- Joins a drone's folding arm to its socket. To fold, the arm pulls the link 105 mm outward, then swings 90° to either side about an upright axis.
- Datum: that fold axis with the arm home; x outward along the arm.
- Socket: bore 44, from x = -115 to +80, open to the hub behind. Two fixed 8 mm pins enter from above and below at x = -24, ending 17.75 from the centreline. They must stop twist and end the pull-out.
- Arm: two ears, 28 over their outer faces, 14 apart, 32 wide, with noses of radius 16 about the fold axis, on two short 10 mm upright pins. The arm is about as wide as the bore beyond x = +23.
- A rubber ring, 28.4 x 18 x 6, drags on the noses.
- Two 6.5 mm leads and one of 4 run through the middle, held at the inner end by a plug for a 34 mm bore.
- Drawn out, it carries 50 N m from the arm's weight. Flight moments bypass it.
- Rain, dust; 800 a year.

A round part that slides in a round bore is turned first, here from 7075-T6 bar; the fork and slots are milled after. At 43.85 mm it has 0.15 of play before its hard anodising, which gives it a sliding face.

It is 152 long. Drawn out by 105, it still has 113 mm in the socket to hold the arm's weight. The 50 N m comes in through the two short pins, which bear on the ears some 21 mm apart, so each prong of the fork gets about 2.3 kN. This pulls or pushes nearly 7 mm off the prong's middle and so bends it too: some 80 MPa in its full section and at most 170 MPa across the pin's hole, about a third of this alloy's yield strength.

Two slots of 8.1 mm run over the fixed pins. They stop twist, and their inner ends stop the pull-out. The slot goes 1 mm past the pin at home, so that the arm seats first.

The fork's throat is 28.3 high. Its floor lies 0.1 behind the noses, so the ears' flat flanks meet it at 90° and end the fold. A seat 5 deep in that floor leaves the 6 mm ring to be squeezed by 0.9. No pin crosses the middle, so the leads pass freely.

The model, in CadQuery:

```python
"""Link. A forked tube that slides in the socket; its slots ride on the key pins, so that the arm can't twist.

The places along the arm (431, 455 and so on) count from the drone's centre; the model's origin lies on the fold axis."""

import cadquery as cq

LEAD = 0.5  # lead-in chamfer
KEY_PIN, KEY_PIN_R, FOLD_PIN, FOLD_PIN_R = (8, 14), 431, (10, 14), 455  # a short pin in each wall leaves the middle to the leads
KEY_PLAY = 0.1
PULL_OUT = 105
EAR_R = 16
EAR_W = 28
NOSE_R = FOLD_PIN_R - EAR_R
LINK_D, LINK_BORE, LINK_ENDS, LINK_STEP = 43.85, 34, (317, 469), 428
LINK_THROAT, LINK_FLOOR = EAR_W + 0.3, NOSE_R - 0.1
LINK_SLOT, SLOT_FLOOR = (KEY_PIN_R - PULL_OUT, KEY_PIN_R + 1), 16  # the arm seats before the slot ends
BRAKE, BRAKE_SEAT = (18, 28.4, 6), (28, 5)  # a rubber ring in the link's throat drags on the ears and guards the leads


def spun(profile):
    """The turned body of a profile of (diameter, length) corners."""
    return cq.Workplane("XZ").polyline([(at, d / 2) for d, at in profile]).close().revolve(360, (0, 0), (1, 0))


rear, front, step, floor, first, last = (r - FOLD_PIN_R for r in (*LINK_ENDS, LINK_STEP, LINK_FLOOR, *LINK_SLOT))
seat, shoulder = BRAKE_SEAT[0], floor - BRAKE_SEAT[1]
link = spun([(LINK_BORE + 2 * LEAD, rear), (LINK_D - 2, rear), (LINK_D, rear + 1), (LINK_D, front - LEAD), (LINK_D - 2 * LEAD, front), (seat, front), (seat, shoulder),
             (BRAKE[0], shoulder), (BRAKE[0], step), (LINK_BORE, step), (LINK_BORE, rear + LEAD)])

# the throat's floor stops the fold at both ends
link = link.cut(cq.Workplane("XY", origin=(floor, 0, 0)).box(LINK_D, LINK_D, LINK_THROAT, centered=(False, True, True)))

slot_w = KEY_PIN[0] + KEY_PLAY
for way in (1, -1):
    slot = (
        cq.Workplane("XY", origin=((first + last) / 2, 0, way * SLOT_FLOOR))
        .slot2D(last - first + slot_w, slot_w)
        .extrude(way * LINK_D)
    )
    link = link.cut(slot)

link = link.cut(cq.Workplane("XY").circle(FOLD_PIN[0] / 2).extrude(LINK_D, both=True))

result = link
```
